- Hollow pivot of a robot's elbow: it joins the forearm to its drive gear and lets two 3.5 mm cable bundles through, which twist as it turns 160° each way.
- Datum: the outer face of the elbow's cheek, z inward.
- Forearm fitting: round recess of 48, floor at z −4, five M3 threads on a 39 mm circle at 45°, 135°, 180°, 225° and 315° from the forearm, and 4 mm dowels at 90° and 270°.
- Bearing 20 × 32 × 7 at z 2 to 9; its inner ring is 23.8 across.
- Spacer to z 20.5, then a gear, bore 20, to z 32.5, with a 4 × 4 × 12 key and a 20 mm circlip.
- Bearing 15 × 24 × 5 at z 36 to 41.
- Encoder ring, bore 14, at z 41.3 to 43.8.
- Torque: 13 N m rated, 19 peak.
- Two per year.

The cables set the inside. Two bundles side by side need 7 mm and some slack to twist, so the bore is 11 mm. The bearings set the outside, which leaves walls of 2 mm at the 15 mm seat and under the keyway. For that I take 7075-T6. In the plain 20 mm part, 19 N m gives only 13 MPa of shear.

All seats are turned in one chucking, so they run true to each other. They step down from the flange, and every ring goes on from the far end. A 23.5 mm shoulder meets the first bearing's inner ring only.

The flange is 48 mm across and 3.5 mm thick, with countersunk screws that stay clear of the cheek. Its two dowel holes are reamed together with the forearm fitting, so the dowels carry the torque with very little play. The keyway is open at the small end, and the key slides in after the gear.

The part in CadQuery (millimetres):

```python
"""Elbow shaft."""

import math
import cadquery as cq

CLEAR = {2: 2.2, 2.5: 2.9, 3: 3.4, 4: 4.5, 5: 5.5}  # ISO 273
SUNK_HEAD = 2.24  # ISO 10642, times the thread
B6802 = (15, 24, 5)
B6804 = (20, 32, 7)
CIRCLIP = {20: (19, 1.2, 4, 2.6, 2)}  # DIN 471: groove, thickness, lug, back, plier hole
SLIP = 0.04  # comes off a spigot or journal
LEAD_IN, EDGE = 0.5, 0.3
RETAINER_T = 2
ELBOW_BORE = 11
SHAFT_FLANGE = 48
SHAFT_FLANGE_T = 3.5
SHAFT_PILOT = 1
SHAFT_PCD = 39
SHAFT_SCREWS, SHAFT_DOWELS = (45, 135, 180, 225, 315), (90, 270)  # angles from the arm
ELBOW_KEY = (4, 12, 2.45, 1.8)
JOINT_GAP = 3
CLEVIS_W = 57
CUP_X = 6.5
GEAR_X = -8
GEAR_W = 12
ELBOW_RING = (14, 20, 2.5)


def sin(degrees):
    return math.sin(math.radians(degrees))


def cos(degrees):
    return math.cos(math.radians(degrees))


def circle_of(d, angles):
    """Points on a bolt circle, at the angles listed."""
    return [(d / 2 * cos(a), d / 2 * sin(a)) for a in angles]


def contour(profile):
    """(radius, z) round a turned piece, from corners (diameter, z) or (diameter, z, chamfer)."""
    corners, points = [cq.Vector(p[0] / 2, p[1], 0) for p in profile], []
    for k, (p, here) in enumerate(zip(profile, corners)):
        beside = (corners[k - 1], corners[(k + 1) % len(corners)])
        points += [here + (other - here).normalized() * p[2] for other in beside] if len(p) > 2 else [here]
    return [(p.x, p.y) for p in points]


SHAFT_BACK, SHAFT_FRONT = -JOINT_GAP - SHAFT_PILOT, SHAFT_FLANGE_T - JOINT_GAP - SHAFT_PILOT
RING_20 = 23.5
GEAR_FROM, GEAR_TO = CLEVIS_W / 2 + GEAR_X, CLEVIS_W / 2 + GEAR_X + GEAR_W
CUP_SEAT = CLEVIS_W / 2 + CUP_X + 1


def shaft_root(hollow, shoulder, seat):
    return [(hollow, SHAFT_BACK, 1.5), (SHAFT_FLANGE - SLIP, SHAFT_BACK, EDGE), (SHAFT_FLANGE - SLIP, SHAFT_FRONT, EDGE), (shoulder, SHAFT_FRONT), (shoulder, RETAINER_T, EDGE), (seat, RETAINER_T)]


def clip_groove(z):
    return [(B6804[0], z), (CIRCLIP[20][0], z), (CIRCLIP[20][0], z + 1.3), (B6804[0], z + 1.3)]


ELBOW_SHAFT_END = CUP_SEAT + B6802[2] + 0.3 + ELBOW_RING[2]
ELBOW_SHAFT_PROFILE = [*shaft_root(ELBOW_BORE, RING_20, B6804[0]), *clip_groove(GEAR_TO), (B6804[0], CUP_SEAT, EDGE), (B6802[0], CUP_SEAT), (B6802[0], ELBOW_SHAFT_END - ELBOW_RING[2], 0.2),
                       (ELBOW_RING[0] - SLIP, ELBOW_SHAFT_END - ELBOW_RING[2]), (ELBOW_RING[0] - SLIP, ELBOW_SHAFT_END, EDGE), (ELBOW_BORE, ELBOW_SHAFT_END, LEAD_IN)]
ELBOW_KEY_Z = (GEAR_FROM + GEAR_TO) / 2
ELBOW_KEY_SPAN = [ELBOW_KEY_Z - ELBOW_KEY[1] / 2, CUP_SEAT]


def joint_shaft(profile, key, start, end):
    keyway = (
        cq.Workplane("YZ", origin=(B6804[0] / 2 - key[2], 0, (start + end) / 2))
        .slot2D(end - start + key[0], key[0], 90)
        .extrude(key[0])
    )
    return (
        cq.Workplane("XZ")
        .polyline(contour(profile))
        .close()
        .revolve(360, (0, 0, 0), (0, 1, 0))
        .cut(keyway)
        .copyWorkplane(cq.Workplane("XY", origin=(0, 0, SHAFT_FRONT)))
        .pushPoints(circle_of(SHAFT_PCD, SHAFT_SCREWS))
        .cskHole(CLEAR[3], SUNK_HEAD * 3, 90)
        .pushPoints(circle_of(SHAFT_PCD, SHAFT_DOWELS))
        .hole(4)
    )


result = joint_shaft(ELBOW_SHAFT_PROFILE, ELBOW_KEY, *ELBOW_KEY_SPAN)
```
